This is the lid over a crop-spraying drone's electronics. It comes off for service and keeps out rain, spray and wash-down. Datum: body centre, x right, y forward, z = 0 at the top of the frame plate.

It closes on a foam gasket 3.2 wide whose outer edge runs through (±54, ±139.5), (±122, ±72), (±108.5, ±56), with corner radii of 16, 7 and 7. The gasket is squeezed correctly when its top is at z = 0. The plate has M3 threads at (±63.5, ±117) and (±100, 0).

Under it, a 70 x 60 board in the middle reaches z = 33 with its leads. Boxes 62 x 40 at y = ±92 reach z = 16. Outside, radar panels 98 wide stand at y = ±140.7 up to z = 21.5, and the lid drops in between them.

Expect rotor wash, sun and 2 g landings. Yearly need: 1,500.

A doubly curved lid with screw posts, 1,500 times a year, is a moulding. PC-ABS takes knocks and paint well. The outer wall is 2.5 mm, and eases to 2.1 mm where the roof falls most steeply toward the sides, since its inside lies 2.5 mm straight below its outside. The flanks of the low hump in the roof lean 38° from upright, so the hump's inside lies 3.2 mm in from its outside, measured level, which makes the flanks 2.5 mm too; 1.75 mm would thin them to 1.4 mm.

The rim follows the gasket's outer edge and sits at z = 0, level with the plate. The six posts therefore bottom on the plate just as the foam reaches its set squeeze, and nobody can overtighten it. The screws sit at the foot of deep wells, each on a 2.5 mm floor, so M3 x 8 is long enough and the posts aren't loaded along their length. The wells stand open to the rain and their holes lead inside the gasket, so each screw needs a sealing ring under its head. Webs tie the two side posts to the wall.

The walls lean in by about 2°, which frees the part from its mould and helps it past the radar panels. The top is arched, so water runs off, and its inside stays above the 33 mm that the leads need. The gate sits on a small upright flat in the front wall, above the sealing face.

The model, in build123d:

```python
"""Canopy. Here z counts from the ground that the drone stands on: the brief's z = 0, the top of the frame plate, is FRAME_TOP = 556.5."""

import math
from functools import cache
from build123d import *

ARM_Z = 535  # arm and rail axes over the floor
DRAFT = 1
PLAN = [(54, 139.5), (122, 72), (108.5, 56)]  # a quarter of the outline: end, ear, waist
PLAN_RADII = [16, 7, 7]
END_Y = PLAN[0][1]
WALL = 2.5
ROOT_FILLET = 0.8
FLOOR_Z = 507
RIM_Z = 554.5
GASKET_GAP = 2
CANOPY_Z = RIM_Z + GASKET_GAP
CROWN_Z, CROWN_R = 596, 1400
CROWN = [(0, 0), (35, 1), (64, 5), (85, 15), (104, 26), (130, 34)]  # across, and fall from the crown
CANOPY_EDGE = 4
HUMP_HALF, HUMP_REAR, HUMP_CORNER, HUMP_RISE, HUMP_FADE, HUMP_BLEND = 65, -50, 36, 5, 105, 7
CANOPY_SCREWS = [(sx * x, y) for sx in (1, -1) for x, y in ((63.5, 117), (100, 0), (63.5, -117))]
GATE_PAD = (28, 4.5)  # width and height of a flat behind the front radar: the canopy's gate is cut off at its top, clear of the gasket
PLATE_T = 2.5
ROOT_HALF = 19
UPPER_PLATE_Z = ARM_Z + ROOT_HALF
FRAME_TOP = UPPER_PLATE_Z + PLATE_T
X = (1, 0, 0)
BACK = (0, -1, 0)


def post(x, y, z0, z1, d, draft=DRAFT):
    """A round boss or core pin of diameter d at z0, which tapers toward z1."""
    way = Plane((x, y, z0), z_dir=(0, 0, 1 if z1 > z0 else -1))
    return Solid.make_cone(d / 2, d / 2 - abs(z1 - z0) * math.tan(math.radians(draft)), abs(z1 - z0), way) if draft else Solid.make_cylinder(d / 2, abs(z1 - z0), way)


def block(x0, x1, y0, y1, z0, z1):
    return Solid.make_box(x1 - x0, y1 - y0, z1 - z0, Plane((x0, y0, z0)))


def outline(corners, radii, inset=0.0, z=0.0):
    """An anticlockwise polygon with rounded corners, moved in by inset, as a face at height z."""
    edges, arcs = [], []
    radii = radii if isinstance(radii, list) else [radii] * len(corners)
    for k, radius in enumerate(radii):
        before, here, after = (Vector(*corners[i % len(corners)], z) for i in (k - 1, k, k + 1))
        a, b = (here - before).normalized(), (after - here).normalized()
        side, turn = math.copysign(1, a.cross(b).Z), math.acos(a.dot(b))
        left_a, left_b = Vector(-a.Y, a.X), Vector(-b.Y, b.X)
        middle = (left_a + left_b).normalized()
        radius = max(radius - side * inset, 0.6)
        centre = here + middle * ((inset + side * radius) / math.cos(turn / 2))
        arcs.append([centre - v * (side * radius) for v in (left_a, middle, left_b)])
    for arc, following in zip(arcs, arcs[1:] + arcs[:1]):
        edges += [Edge.make_three_point_arc(*arc), Edge.make_line(arc[2], following[0])]
    return Face(Wire(edges))


def drafted(corners, radii, z0, z1, inset=0.0, draft=DRAFT):
    """The rounded polygon at z0, drawn to z1 with its walls leaning in by draft."""
    lean = abs(z1 - z0) * math.tan(math.radians(draft))
    radii = [max(r, inset + lean + 0.6) for r in (radii if isinstance(radii, list) else [radii] * len(corners))]
    return Solid.extrude_taper(outline(corners, radii, inset, z0), (0, 0, z1 - z0), draft) if z1 > z0 and draft > 0 else Solid.make_loft([outline(corners, radii, inset, z0).outer_wire(), outline(corners, radii, inset + lean, z1).outer_wire()], True)


def oblong(x0, x1, y0, y1):
    return [(x0, y0), (x1, y0), (x1, y1), (x0, y1)]


BODY_CORNERS = [(sx * x, sy * y) for sx, sy in ((1, 1), (-1, 1), (-1, -1), (1, -1)) for x, y in PLAN[:: -sx * sy]]
BODY_RADII = [r for way in (-1, 1, -1, 1) for r in PLAN_RADII[::way]]


def crown(lower, rise=0.0):
    """All that lies under the canopy's doubly curved top; rise lifts it toward the rear, for the hump."""
    sections = []
    for y in (-160, -80, 0, 80, 160):
        top = CROWN_Z - lower - y * y / (2 * CROWN_R) + rise * (HUMP_FADE - y) / (HUMP_FADE - HUMP_REAR)
        arch = Edge.make_spline([Vector(-x, y, top - fall) for x, fall in CROWN[:0:-1]] + [Vector(x, y, top - fall) for x, fall in CROWN])
        corners = [arch @ 1, Vector(CROWN[-1][0], y, FLOOR_Z), Vector(-CROWN[-1][0], y, FLOOR_Z), arch @ 0]
        sections.append(Wire([arch, *(Edge.make_line(a, b) for a, b in zip(corners, corners[1:]))]))
    return Solid.make_loft(sections)


def canopy_form(inset):
    """The canopy's outside, or with an inset its room."""
    hump_plan = [(-HUMP_HALF, HUMP_REAR + 8), (0, HUMP_REAR - 1), (HUMP_HALF, HUMP_REAR + 8), (HUMP_HALF - 3, HUMP_FADE + 14), (3 - HUMP_HALF, HUMP_FADE + 14)]
    hump_radii = [HUMP_CORNER, 220, HUMP_CORNER, 12, 12]
    with BuildPart() as form:
        sides = Solid.make_loft([outline(BODY_CORNERS, BODY_RADII, inset + lean, z).outer_wire() for lean, z in ((0, CANOPY_Z - (1 if inset else 0)), (1.5, CROWN_Z + 4))], True)
        add(sides & crown(inset))
        fillet(form.faces().sort_by(Axis.Z)[-1].edges(), CANOPY_EDGE - inset)
        # The hump's flanks lean 38 degrees from upright: 1.28 of the wall, measured level, keeps its full thickness
        hump = Solid.make_loft([outline(hump_plan, hump_radii, 1.28 * inset + i, z).outer_wire() for i, z in ((-16.5, CROWN_Z - 26), (12, CROWN_Z + 10))], True) & crown(inset, HUMP_RISE)
        add(hump.fillet(HUMP_BLEND - inset, hump.faces().sort_by(Axis.Z)[-1].edges()) & block(-END_Y, END_Y, -END_Y, HUMP_FADE + 8, CROWN_Z - 14, CROWN_Z + 10))
    return form.part


def gate_pad(depth):
    """Upright on the front wall's rim; depth runs into the wall."""
    with BuildPart() as pad:
        with BuildSketch(Plane((0, END_Y, CANOPY_Z), x_dir=X, z_dir=BACK)):
            Trapezoid(*GATE_PAD, 45, align=(Align.CENTER, Align.MIN))
        extrude(amount=depth)
    return pad.part


@cache
def make_canopy():
    with BuildPart() as canopy:
        add(canopy_form(0))
        webs = [drafted(oblong(x - 8 * (x < 0), x + 8 * (x > 0), -2.6, 2.6), 1, FRAME_TOP, CROWN_Z, 0, -0.6) for x, y in CANOPY_SCREWS if y == 0]  # tie the side bosses to the wall
        room = canopy_form(WALL).cut(*[post(x, y, FRAME_TOP, CROWN_Z + 8, 9.6, -0.6) for x, y in CANOPY_SCREWS], *webs)
        roots = [edge for edge in room.edges() for x, y in CANOPY_SCREWS if y and math.dist((x, y), tuple(edge @ 0.5)[:2]) < 5.5 and (edge @ 0).Z > CANOPY_Z]
        add(room.fillet(ROOT_FILLET, roots), mode=Mode.SUBTRACT)
        add(gate_pad(WALL / 2))
        add([post(x, y, FRAME_TOP + WALL, CROWN_Z + 8, 6, -0.6) for x, y in CANOPY_SCREWS], mode=Mode.SUBTRACT)  # screw wells
        add([post(x, y, FRAME_TOP - 1, FRAME_TOP + 4, 3.4, 0) for x, y in CANOPY_SCREWS], mode=Mode.SUBTRACT)
    return canopy.part


result = make_canopy()
```
